- Holds a rubber buffer under the cap of a mast, to stop a carriage that runs past its upper limit.
- Datum: the cap's underside, with distances measured downwards. The cap is 9.5 mm steel.
- Buffer: 40 across, 40 high, with an M8 stud 9 long.
- At the end of its normal range the carriage's top edge stands at 95. It should travel another 25 before it touches.
- The carriage's drive pinion has its centre 69 below that edge. The rack that it climbs ends at 94.8, and the pinion must never leave it.
- Impact: about 30 J, straight up.
- Needed: 60 a year.

The length follows from the stack: 95 − 25 − 40 leaves 30 mm. It also keeps the pinion on the rack. Even if the rubber were crushed flat, the carriage would stop at 30 and the pinion's centre at 99, still below the rack's end at 94.8. With the buffer straight on the cap, the pinion could run off.

A piece of 38.1 mm round bar in S235 backs nearly the whole 40 mm buffer. It is sawn to length and welded to the cap, which needs no screw from above.

The M8 thread is 12 deep, 3 more than the stud, so the buffer seats on its face. It is tapped after welding, which keeps spatter and heat off it.

The part in FreeCAD (millimetres):

```python
"""Buffer post. Hangs under the cap, so that the rack outlasts the buffer's whole stroke."""

import FreeCAD as App
import Part
from FreeCAD import Vector
from math import radians, tan

T10 = 9.53
T19 = 19.05
T25 = 25.4
FACED = 18.6  # T19 plate with one face ground flat, as the datum of its weldment
SEAT, RING_SEAT = 17.5, 16.5  # what is left of a T19 plate under a sunk seat: for a reducer or the mast, for the slewing ring
RING_SPOT = T19 - RING_SEAT
PITCH = {3: 0.5, 4: 0.7, 5: 0.8, 6: 1, 8: 1.25, 10: 1.5, 12: 1.75, 16: 2, 20: 2.5}
CORE = {3: 2.5, 4: 3.3, 5: 4.2, 6: 5, 8: 6.8, 10: 8.5, 12: 10.2, 16: 14, 20: 17.5}
LIFT_UP = 845
BUFFER_BEYOND = 25
RIB_H = 151
DRUM_Z = T25 + T10
DECK_Z = DRUM_Z + RIB_H
SLEW_H = 57
SLEW_Z = DECK_Z + RING_SEAT
TABLE_Z = SLEW_Z + SLEW_H - RING_SPOT
FOOT_Z = TABLE_Z + SEAT
MAST_Z, MAST_H = FOOT_Z + FACED, 2250
LIFT_BUFFER = (40, 40, 8, 9)  # diameter, height, stud, stud length
BUFFER_POST_D = 38.1
BUFFER_THREAD = 12
CARRIAGE_H = 352
CARRIAGE_Z = MAST_Z + 958
BUFFER_POST_H = MAST_Z + MAST_H - LIFT_BUFFER[1] - BUFFER_BEYOND - LIFT_UP - CARRIAGE_H - CARRIAGE_Z


def blind(shape, place, d, depth):
    return shape.cut(Part.makeCylinder(d / 2, depth, place - Vector(0, 0, depth)))


def drilled(shape, place, d, depth):
    shape = blind(shape, place, d, depth)
    tip = d / 2 / tan(radians(59))
    return shape.cut(Part.makeCone(0, d / 2, tip, place - Vector(0, 0, depth + tip)))


def tapped(shape, place, m, depth):
    shape = blind(shape, place, m, depth)
    return drilled(shape, place, CORE[m], depth + 3 * PITCH[m])


post = Part.makeCylinder(BUFFER_POST_D / 2, BUFFER_POST_H)
post = tapped(post, Vector(0, 0, BUFFER_POST_H), LIFT_BUFFER[2], BUFFER_THREAD)

result = post
Part.show(result)
```
